Grease-tight housing for a worm drive that swings a robot's flippers. Origin: the wheel's centre; shaft along Z, worm along X. In mm:

- Wheel 107 across, 22 wide; its 80 mm clutch reaches z = 33.
- Worm 35 across, at y = 65.
- Shaft bearing 47 × 12 at z = −20 to −32, with a 35 mm seal behind.
- Cover at z = 35: M5 at x ±50, y ±38.
- Worm bearings 40 × 12, sealed on both sides to keep the grease in, at x = ±42 to ±54. End cap at x = 58: four M4 on a 50 mm circle.
- Bulkhead at x = −114.65: M6 at y −48 and 20, z −25 and 19; 6 mm dowels at z −3. A 26 mm coupling passes through.
- Deck bars at y = 88: M5 at x −103.65 and −3.65, z −27 and 24.
- Encoder behind: M4 at y ±36.
- Shaft torque 220 N m; worm thrust 4.4 kN.
- Two a year.

Worm and wheel work only if their bearings stay square and 65 mm apart, so every seat but the cover's belongs in one piece. Two cases a year don't repay a casting pattern. I mill them from 6061 block, 173 × 146 × 72 mm.

Both worm bearings sit in a single 40 mm bore, cut from one end, which makes them coaxial. The bore stops at x = −54, where a 34 mm neck leaves a 3 mm shoulder. Worm thrust presses on it with 4,400 / 349 = 13 MPa. The neck also clears the coupling by 4 mm all round.

The wheel enters a 110 mm pocket with 1.5 mm to spare. Pockets from both sides, 31 mm deep, lighten the arm toward the bulkhead and leave a 10 mm web. The four bulkhead bolts resist 220 N m over 68 mm, about 1.6 kN each. The thinnest walls are 3 mm, over the worm's bore and round the wheel's pocket.

CAD program (CadQuery, mm):

```python
"""Worm case."""

import cadquery as cq

THREAD_PITCH = {3: 0.5, 4: 0.7, 5: 0.8, 6: 1, 8: 1.25, 10: 1.5, 40: 1.5}
TAP_RUN_OUT = 3  # pitches drilled past a blind thread
LEAD_IN = 0.5
BEARING_TIGHT = 0.012
PITCH = 9.525
MAIN_LINKS = 160
HUB_TEETH = 56
BASE = (MAIN_LINKS - HUB_TEETH) / 2 * PITCH
SHAFT_BEARING = (25, 47, 12)  # 6005
WORM_BEARING = (17, 40, 12)  # 7203
SHAFT_SEAL = (25, 35, 4)
SHAFT_SEAT_D = SHAFT_BEARING[1] - BEARING_TIGHT  # ISO 286 M7
PROFILE = 20
FRAME_L = 276
UPRIGHT_X = (FRAME_L - PROFILE) / 2
EDGE_THREAD = 13
CAP_THREAD = 10
WORM_OFFSET = 35
MODULE = 2.5
WHEEL_TEETH = 40
WORM_PITCH_D = 30
WORM_SHOULDER = 42
WORM_CENTRES = (MODULE * WHEEL_TEETH + WORM_PITCH_D) / 2
WORM_END = WORM_SHOULDER + WORM_BEARING[2]
BULKHEAD_T = 10
CASE_X0 = UPRIGHT_X + BULKHEAD_T / 2 - BASE / 2
CASE_HALF, CASE_TOP, CASE_CORNER, CASE_POCKET_D, CASE_NECK_BORE = 58, 88, 12, 110, 34
CASE_FLOOR, CASE_FACE, SEAL_WALL = -20, 35, 5
CASE_BACK = CASE_FLOOR - SHAFT_BEARING[2] - SEAL_WALL
CASE_RECESS, CASE_RECESS_AT, CASE_RECESS_DEPTH, CASE_RECESS_CORNER = (42, 48), (-85, -14), 31, 9
CASE_BOLTS = [(y, z) for y in (-48, 20) for z in (-25, 19)]
CASE_DOWELS = [(-48, -3), (20, -3)]
DOWEL_D = 6
DOWEL_DEPTH = 10
COVER_SCREWS = (100, 76)
WORM_CAP_CIRCLE = 50
ENCODER_EARS = 72
ARM_MOUNT, ARM_MOUNT_X = 100, 194
BEARER_SCREW_Y = (11, 62)
BEARER_X = (ARM_MOUNT_X + ARM_MOUNT / 2, ARM_MOUNT_X - ARM_MOUNT / 2)

# Hole places, each on a workplane that faces out of the case
CASE_COVER_HOLES = cq.Workplane("XY", origin=(0, 0, CASE_FACE)).rarray(*COVER_SCREWS, 2, 2)
CASE_BOLT_HOLES = cq.Workplane("ZY", origin=(CASE_X0, 0, 0)).pushPoints([(z, y) for y, z in CASE_BOLTS])
CASE_DOWEL_HOLES = cq.Workplane("ZY", origin=(CASE_X0, 0, 0)).pushPoints([(z, y) for y, z in CASE_DOWELS])
CASE_CAP_HOLES = cq.Workplane("YZ", origin=(CASE_HALF, WORM_CENTRES, 0)).polarArray(WORM_CAP_CIRCLE / 2, 45, 360, 4)
CASE_ENCODER_HOLES = cq.Workplane("YX", origin=(0, 0, CASE_BACK)).rarray(ENCODER_EARS, 1, 2, 1)
CASE_BEARER_HOLES = cq.Workplane("ZX", origin=(0, CASE_TOP, 0)).pushPoints(
    [(WORM_OFFSET - y, x - BASE / 2) for x in BEARER_X for y in BEARER_SCREW_Y]
)


def drill(part, d, depth, places):
    return part.cut(places.circle(d / 2).extrude(-depth))


def tap(part, m, depth, places):
    """Blind tapped holes."""
    part = drill(part, m, depth, places)
    return drill(part, m - THREAD_PITCH[m], depth + TAP_RUN_OUT * THREAD_PITCH[m], places)


case = (
    cq.Workplane("XY", origin=(CASE_X0, -CASE_HALF, CASE_BACK))
    .box(CASE_HALF - CASE_X0, CASE_HALF + CASE_TOP, CASE_FACE - CASE_BACK, centered=False)
    .edges("|Z and >X and <Y")
    .fillet(CASE_CORNER)
)

recess = (
    cq.Workplane("XY")
    .box(*CASE_RECESS, CASE_RECESS_DEPTH, centered=(True, True, False))
    .edges("|Z")
    .fillet(CASE_RECESS_CORNER)
)
for z in (CASE_BACK, CASE_FACE - CASE_RECESS_DEPTH):
    case = case.cut(recess.translate((*CASE_RECESS_AT, z)))

# Wheel pocket, bearing seat and seal bore, with their lead-ins
pocket_r, seat_r, seal_r = CASE_POCKET_D / 2, SHAFT_SEAT_D / 2, SHAFT_SEAL[1] / 2
pocket = (
    cq.Workplane("XZ")
    .polyline([
        (0, CASE_BACK),
        (seal_r + LEAD_IN, CASE_BACK),
        (seal_r, CASE_BACK + LEAD_IN),
        (seal_r, CASE_BACK + SEAL_WALL),
        (seat_r, CASE_BACK + SEAL_WALL),
        (seat_r, CASE_FLOOR - LEAD_IN),
        (seat_r + LEAD_IN, CASE_FLOOR),
        (pocket_r, CASE_FLOOR),
        (pocket_r, CASE_FACE - LEAD_IN),
        (pocket_r + LEAD_IN, CASE_FACE),
        (0, CASE_FACE),
    ])
    .close()
    .revolve(360, (0, 0, 0), (0, 1, 0))
)
case = case.cut(pocket)

# Worm bore and neck
worm_bore = (
    cq.Workplane("YZ", origin=(-WORM_END, WORM_CENTRES, 0))
    .circle(WORM_BEARING[1] / 2)
    .extrude(CASE_HALF + WORM_END)
)
neck_bore = (
    cq.Workplane("YZ", origin=(CASE_X0, WORM_CENTRES, 0))
    .circle(CASE_NECK_BORE / 2)
    .extrude(-WORM_END - CASE_X0)
)
case = case.cut(worm_bore).cut(neck_bore)

case = tap(case, 5, EDGE_THREAD, CASE_COVER_HOLES)
case = tap(case, 5, EDGE_THREAD, CASE_BEARER_HOLES)
case = tap(case, 6, EDGE_THREAD, CASE_BOLT_HOLES)
case = tap(case, 4, CAP_THREAD, CASE_CAP_HOLES)
case = tap(case, 4, CAP_THREAD, CASE_ENCODER_HOLES)
case = drill(case, DOWEL_D, DOWEL_DEPTH, CASE_DOWEL_HOLES)
case = drill(case, DOWEL_D - 0.2, DOWEL_DEPTH + 1, CASE_DOWEL_HOLES)

result = case
```
